Top plate of an indoor mobile robot that carries 100 kg. Datum: plate centre, x forward, y left, mm.

- Payload: four M8 at (±87, ±112), 245 N each; it sits flat on the plate. Its cables need at least 230 × 140 in the middle.
- Supports below: frame flanges from x = ±121 to ±150, flat from ±127 outward, M5 at (±136, ±138); posts, M6 at (±174, ±186).
- Skin tabs below: M3 at (0, ±241) and (±326, ±150).
- Lidar foot on top: M4 at (303.9, 210.9), (276.3, 155), (248, 183.3); 10 mm cable stub at (283, 190). A second foot has all signs reversed.
- A 5 mm pin at (222, −244) rises 3 above the underside and must pass side blows on a stop button into the plate.
- Spare M5 and M6 threads for accessories.
- Stay within the skin's outline, 673 × 503 with corners of radius 56.5.
- Hands touch every edge. 150 a year.

The payload asks little of the plate. Each M8 point lies 40 mm inside the flat of a flange, so 245 N gives 9.8 N·m. On the strip beside the opening, 6 thick and 160 wide with the nut's hole taken off, that is 10 MPa. Thread sets the thickness: six millimetres gives M6 accessories a full diameter. Two of these threads sit beside the opening at (−112, ±90), which leaves 6 mm between screw and rear flange. At x = −126 they would lie over the flange, and a screw that enters more than 6 mm would land on it before it clamps.

I cut it from 6061 plate by laser, then drill, tap and chamfer it on the mill. The M8 points are 10.5 holes for steel clinch nuts, since they are used again and again. The opening is 255 × 160.

Nothing may stand above the surface: M5 and M6 heads are countersunk, and the M3 heads sit in counterbores 3.5 deep. The stop button's pin enters a blind pocket, 6.5 across and 3.5 deep. It has 0.75 of play all round, so it never fights the screws but still meets metal in a blow. Edges, and the upper rims of the holes that hands can reach, are broken by 0.3, and the plate is anodised.

The model, in build123d:

```python
"""Deck."""

import math
from build123d import *

CLEAR = {2.5: 2.9, 3: 3.4, 4: 4.5, 5: 5.5, 6: 6.6, 8: 9}
COUNTERBORE = {3: 6.5, 4: 7.5, 6: 11}
CLINCH = {3: (4.2, 6.3, 1.5), 4: (5.4, 7.9, 2), 5: (6.4, 8.7, 2), 8: (10.5, 12.7, 5.5)}  # self-clinching nuts: hole, body, height
CLINCH_HOLE = {m: size[0] for m, size in CLINCH.items()}
SUNK_HEAD = 2.24  # ISO 10642 head, in thread diameters
EDGE_BREAK = 0.3  # on cut edges that a hand meets
DOWN = (Align.CENTER, Align.CENTER, Align.MAX)


def pair(x, y):
    return [(x, -y), (x, y)]


def four(x, y):
    return pair(-x, y) + pair(x, y)


LENGTH = 673
WIDTH = 503
CORNER_R = 56.5
SKIN_T = 1.5
INSIDE_X, INSIDE_Y = LENGTH / 2 - SKIN_T, WIDTH / 2 - SKIN_T
DECK_T, OPENING, OPENING_R = 6, (255, 160), 4
TAB_HOLE = 10.5
TAB_Y = 150
EDGE_SCREWS = pair(0, WIDTH / 2 - TAB_HOLE) + four(LENGTH / 2 - TAB_HOLE, TAB_Y)
EDGE_SCREW_SINK, EDGE_SCREW_HOLE = 3.5, 4
FLANGE_SCREW, POST_AT = (136, 138), (174, 186)
PAYLOAD_NUTS = four(87, 112)  # M8 clinch nuts under the deck
PAYLOAD_THREADS = {6: pair(-112, 90) + four(240, 156) + four(216, 195) + pair(-242, 52) + pair(165, 54),  # all clear of the frame's flanges
                   5: pair(-110, 156) + pair(27, 156) + pair(163, 156) + pair(0, 216)}
STOP_X = 222
STOP_HOLDER = (52, 53, 12)
STOP_PIN_AT = (STOP_X, STOP_HOLDER[2] / 2 - INSIDE_Y)
STOP_PIN_ROOM = 3.5
LIDAR_AT, LIDAR_TURN = (283, 190), 45
LIDAR_FOOT_SCREWS = [(29.5, 0)] + pair(-29.5, 20)
LIDAR_CABLE_HOLE = 14


def break_edges(sheet, t):
    """Chamfers both sides of each cut face, a strip as wide as the sheet is thick."""
    cuts = [face for face in sheet.faces() if 2 * face.area < t * sum(edge.length for edge in face.edges())]
    chamfer([edge for face in cuts for edge in face.edges() if not math.isclose(edge.length, t, abs_tol=0.01)], EDGE_BREAK)


def holes(face, points, d, depth):
    """Plain holes into a face: a plane whose z points out of the piece."""
    with Locations(*[face.location * Pos(p) for p in points]):
        Cylinder(d / 2, depth, align=DOWN, mode=Mode.SUBTRACT)


def countersinks(face, points, d, mouth_d):
    with Locations(*[face.location * Pos(p) for p in points]):
        Cone(d / 2, mouth_d / 2, (mouth_d - d) / 2, align=DOWN, mode=Mode.SUBTRACT)


def sunk_holes(face, points, m, depth):
    holes(face, points, CLEAR[m], depth)
    countersinks(face, points, CLEAR[m], SUNK_HEAD * m + 0.2)


def top(z):
    return Plane.XY.offset(z)


def under(z):
    """A face that looks down; its y runs against the piece's."""
    return Plane(origin=(0, 0, z), x_dir=(1, 0, 0), z_dir=(0, 0, -1))


def flipped(points):
    return [(x, -y) for x, y in points]


def lidar_place(turn):
    return Rot(0, 0, turn) * Pos(*LIDAR_AT, 0) * Rot(0, 0, LIDAR_TURN)


def on_plan(place, points):
    return [tuple((place * Pos(p)).position)[:2] for p in points]


LIDAR_THREADS = [p for turn in (0, 180) for p in on_plan(lidar_place(turn), LIDAR_FOOT_SCREWS)]
LIDAR_HOLES = [LIDAR_AT, (-LIDAR_AT[0], -LIDAR_AT[1])]

with BuildPart() as deck:
    with BuildSketch():
        RectangleRounded(2 * INSIDE_X, 2 * INSIDE_Y, CORNER_R)
        RectangleRounded(*OPENING, OPENING_R, mode=Mode.SUBTRACT)
    extrude(amount=DECK_T)
    break_edges(deck, DECK_T)
    face = top(DECK_T)
    holes(face, LIDAR_HOLES, LIDAR_CABLE_HOLE, DECK_T)
    holes(face, EDGE_SCREWS, EDGE_SCREW_HOLE, DECK_T)
    holes(face, EDGE_SCREWS, COUNTERBORE[3], EDGE_SCREW_SINK)
    sunk_holes(face, four(*FLANGE_SCREW), 5, DECK_T)
    sunk_holes(face, four(*POST_AT), 6, DECK_T)
    for m, points in {**PAYLOAD_THREADS, 4: LIDAR_THREADS}.items():
        holes(face, points, m, DECK_T)
    holes(face, PAYLOAD_NUTS, CLINCH_HOLE[8], DECK_T)
    for d, points in [*PAYLOAD_THREADS.items(), (COUNTERBORE[3], EDGE_SCREWS), (CLINCH_HOLE[8], PAYLOAD_NUTS), (LIDAR_CABLE_HOLE, LIDAR_HOLES)]:
        countersinks(face, points, d, d + 2 * EDGE_BREAK)
    holes(under(0), flipped([STOP_PIN_AT]), COUNTERBORE[3], STOP_PIN_ROOM)

result = deck.part
```
